A vacuum gripper has a flat chamber above its cups, and pumping out that air costs time at every pick. We want most of the room filled by two equal boards, stacked and glued under the lid.

The chamber is 490 by 330 mm inside and 32 mm high. From its middle, four spacers 20 mm thick stand at ±145, ±120 mm. The ejector sucks through an 18 mm bore in the lid at 228, −45 mm; blow-off air enters through a 6 mm bore at −215, 150 mm, in a 13 mm thread. The cups open through the floor all over, on a 58 by 60 mm grid, and all must stay connected to the ejector. The boards see full vacuum and air again at each cycle, and every gram hangs on the robot's wrist. 1,200 boards a year.

Two boards of 15 mm leave a gap of 2 mm over the floor, and that gap connects all cups. Each board is 486 by 326 mm, 2 mm short of the walls all round, so it drops in without trimming.

The hole under the ejector is 70 mm wide, far more than its bore. Its centre lies only 15 mm from the board's short edge, so it runs out through that edge, and 141 mm of its rim is left. Air enters it from the thin gap round that rim: 141 × 2 = 282 mm², against 254 mm² in the 18 mm bore. A 25 mm hole would give only 157 mm² and choke the ejector. For blow-off, 16 mm is enough. The spacers pass through 22 mm holes.

The boards take up about 4.6 of the chamber's 5.2 litres. Rigid foam with closed cells is light and holds no air that would have to be pumped out. It is laser-cut from board.

The part in CadQuery (millimetres):

```python
"""Chamber filler."""

import cadquery as cq

FRAME = (550, 390)
PROFILE = 30
GUIDES = (290, 240)
FILLER_T, FILLER_GAP = 15, 2  # two boards leave only that gap in the chamber: with the cups, 2.4 l are pumped down at a pick
EJECTOR_XY = (228, -45)
BLOW_OFF_XY = (-215, 150)

width, height = (side - 2 * (PROFILE + FILLER_GAP) for side in FRAME)

result = (
    cq.Workplane("XY")
    .box(width, height, FILLER_T, centered=(True, True, False))
    .edges("|Z")
    .fillet(4)
    .faces(">Z")
    .workplane(origin=(0, 0, 0))
    .rarray(*GUIDES, 2, 2)
    .hole(22)
    .pushPoints([EJECTOR_XY])
    .hole(70)
    .pushPoints([BLOW_OFF_XY])
    .hole(16)
)
```
